The upper shell of a hand remote frames its display and keys. Heights are from the circuit board's top face; X runs from the remote's middle toward the display. The back shell's rim lies at -3.6 and is 150 long, 43 wide at the tail and 49 at the head, with 7 mm corners. Screws of 2.2 mm come up through the board at X 68, Y ±15 and X -68, Y ±13, and reach 4.8 high. The display, 36 x 40, is centred at X 44 and is 4.8 high. A rubber keymat, 1 thick and 37 wide, lies from X -65 to 23.5. Its keys rise to 7.9: four of 9 mm at X 15.5 and -1, Y ±14, one of 12 mm at X -1, Y 0, and four of 20 x 10.5 at X -24 and -52.5, Y ±11. Each key springs on a web, whose rim reaches 1.9 out from the key and stands 2.05 high. A key is pressed with about 3 N. Output is 20,000 a year.

Everything inside has to be held between this shell and the board, so the shell's underside does the work. It is an ABS moulding with a 1.6 mm wall that opens without slides.

- The top face lies 6.4 above the board, so the keys stand 1.5 proud. Each key hole is 0.25 mm larger all round.
- The window is 33 x 37 and covers the display's edge by 1.5 mm. The ceiling, 4.8 above the board, just meets the display.
- Four bosses reach down to the board and clamp it when the screws are tightened.
- Three cross ribs end 1 mm above the board and hold the keymat flat from X -38 to its head end. They stand beside the keys, clear of the webs that the keys spring on.
- With these three alone, the mat's last 26 mm toward the tail, with two keys, can lift 2.75 mm, until the webs' rims meet the ceiling. So a fourth cross rib, 33 long, stands at X -64.3 and ends 2.1 above the board, just over the rims of those two keys. It is only 0.8 thick, which keeps it clear of the webs and leaves about 0.9 mm of mould steel between it and the tail's bosses.
- The sides lean in by 1.5° and the upper edge has a 2.2 mm round, for the hand and for release from the mould.

CAD program (CadQuery, mm):

```python
"""Remote front. Z = 0 is the remote's back; the board's top face, from which the brief gives heights, lies at Z 15.6."""

import math
import cadquery as cq

DRAFT = 1.0
RIB_DRAFT = 0.5
SMALL_PILOT = 1.8
SMALL_BOSS = 4.6
BOARD_T = 1.6
REMOTE_L = 150
REMOTE_W = (43, 49)
REMOTE_CORNER = 7
REMOTE_H = 22
REMOTE_WALL, REMOTE_SEAM, REMOTE_BOARD_Z = 1.6, 12, 14
REMOTE_SCREWS = [(x, side * y) for x, y in ((68, 15), (-68, 13)) for side in (-1, 1)]
LCD_X = 44
LCD_WINDOW = (33, 37)
ROUND_KEYS = [(x, y, 9) for x in (15.5, -1) for y in (-14, 14)] + [(-1, 0, 12)]
ROCKER_KEYS = [(x, y) for x in (-24, -52.5) for y in (-11, 11)]
ROCKER_KEY = (20, 10.5)
KEY_GAP = 0.25
MAT_T = 1
MAT_SPAN = (-65, 23.5)
MAT_W = 37
KEY_RIM = 2.05  # height of the webs' rims above the board


def tan(angle):
    return math.tan(math.radians(angle))


def posts(points, d, z0, z1, draft=RIB_DRAFT):
    """Round posts or holes along z: d across at z0, and narrower by their draft at z1."""
    length = z1 - z0
    cone = cq.Solid.makeCone(d / 2, d / 2 - length * tan(draft), length, cq.Vector(0, 0, z0))
    return cq.Workplane("XY").pushPoints(points).eachpoint(lambda loc: cone.moved(loc))


def rib(x, long, wide, z0, z1):
    """A rib that hangs from z1: long x wide at its lower end z0, and larger by its draft at z1."""
    length = z1 - z0
    more = 2 * length * tan(DRAFT)
    plane = cq.Plane(origin=(x, 0, z1), xDir=(1, 0, 0), normal=(0, 0, -1))
    return cq.Workplane(plane).rect(long + more, wide + more).extrude(length, taper=DRAFT)


REMOTE_BOARD_TOP = REMOTE_BOARD_Z + BOARD_T


def remote_plan(inset):
    end, (tail, head) = REMOTE_L / 2 - inset, (w / 2 - inset for w in REMOTE_W)
    return (
        cq.Sketch()
        .polygon([(-end, -tail), (end, -head), (end, head), (-end, tail), (-end, -tail)])
        .vertices()
        .fillet(REMOTE_CORNER - inset)
        .reset()
    )


def remote_body(inset):
    """The remote's upper half as a solid; with an inset, the room inside it."""
    return (
        cq.Workplane("XY", origin=(0, 0, REMOTE_SEAM))
        .placeSketch(remote_plan(inset))
        .extrude(REMOTE_H - REMOTE_SEAM - inset, taper=1.5)
        .faces(">Z")
        .edges()
        .fillet(2.2 - inset)
    )


def keys_plan(more):
    keys = (
        cq.Sketch()
        .push(ROCKER_KEYS)
        .rect(ROCKER_KEY[0] + 2 * more, ROCKER_KEY[1] + 2 * more)
        .reset()
        .vertices()
        .fillet(2 + more)
        .reset()
    )
    for x, y, d in ROUND_KEYS:
        keys = keys.push([(x, y)]).circle(d / 2 + more).reset()
    return keys


outside, room, keys = remote_body(0), remote_body(REMOTE_WALL), keys_plan(KEY_GAP)
ceiling = REMOTE_H - REMOTE_WALL

shell = (
    outside.cut(room)
    .union(posts(REMOTE_SCREWS, SMALL_BOSS, REMOTE_BOARD_TOP, ceiling + 0.5, -DRAFT))
    .cut(posts(REMOTE_SCREWS, SMALL_PILOT, REMOTE_BOARD_TOP, ceiling + 0.6))
)

# ribs that hold the keymat down
for x in (MAT_SPAN[1] - 1, (ROCKER_KEYS[0][0] + ROCKER_KEYS[-1][0]) / 2, -10.5):
    shell = shell.union(rib(x, 1.1, MAT_W - 4, REMOTE_BOARD_TOP + MAT_T, ceiling + 0.5))
# thinner rib over the rims of the last two keys, between their webs and the bosses
shell = shell.union(
    rib(MAT_SPAN[0] + 0.7, 0.8, MAT_W - 4, REMOTE_BOARD_TOP + KEY_RIM + 0.05, ceiling + 0.5)
)

window = cq.Sketch().push([(LCD_X, 0)]).rect(*LCD_WINDOW).reset().vertices().fillet(2.5).reset()
openings = (
    cq.Workplane("XY", origin=(0, 0, ceiling))
    .placeSketch(keys, window)
    .extrude(REMOTE_WALL)
)

result = shell.cut(openings)
```
